- Blanks off the suction port of a hydraulic pump for storage and transport.
- Datum is the port's centre on a flat, upright pad. The opening is 56 mm, and the machined face round it, which later seals the customer's flange, is 86 mm across.
- Four M12 threads lie at ±25.4 mm along the shaft and ±44.45 mm in height. Two M12 x 20 hexagon bolts, on one diagonal, are supplied to hold the cover on.
- A 1.5 mm rubber gasket goes between, squeezed to 1.3 mm.
- No pressure: only knocks, damp air and some test oil inside.
- The customer's fitter removes it before he connects the suction line.
- 2,000 a year.

What needs protecting is the sealing face as well as the hole. A dent in those 86 mm would let the customer's suction line draw air. The plate is therefore 95 mm wide at the middle and 120 mm high, and covers the face completely.

It is a flat piece with no pressure on it, so 3 mm sheet of DC01 is enough. A laser cuts outline and holes in one go, without a tool to pay for at 2,000 a year. Tumbling takes off the burrs, and zinc keeps it from rusting in store.

I cut all four bolt holes though only two bolts are used. The fitter can then use either diagonal and turn the plate either way up. They are 13.5 mm for M12, so the bolts go in without careful lining up.

The sides slope in toward the ends, and the corners are rounded to 12 mm. Beside each hole at least 4.5 mm of steel remain.

The model, in CadQuery:

```python
"""Suction plate, drawn lying flat: X runs along the shaft, Y is height and Z points away from the pump.

The origin is on the port's centre line, on the plate's gasket side, 1.3 mm off the pad.
"""

import cadquery as cq

SUCTION_BOLTS = (50.8, 88.9)
PLATE_T = 3
PLATE_HOLE = 13.5
SUCTION_PLATE = [(33, 60, 12), (49, 0, 45)]

(end_x, end_y, end_radius), (side_x, side_y, side_radius) = SUCTION_PLATE

outline = [
    (end_x, end_y),
    (side_x, side_y),
    (end_x, -end_y),
    (-end_x, -end_y),
    (-side_x, side_y),
    (-end_x, end_y),
]
bolts = SUCTION_BOLTS
thickness = PLATE_T

result = (
    cq.Workplane("XY")
    .polyline(outline)
    .close()
    .extrude(thickness)
    .edges("|Z and (<Y or >Y)")
    .fillet(end_radius)
    .edges("<X or >X")
    .fillet(side_radius)
    .faces(">Z")
    .workplane(origin=(0, 0, thickness))
    .rect(*bolts, forConstruction=True)
    .vertices()
    .hole(PLATE_HOLE)
)
```
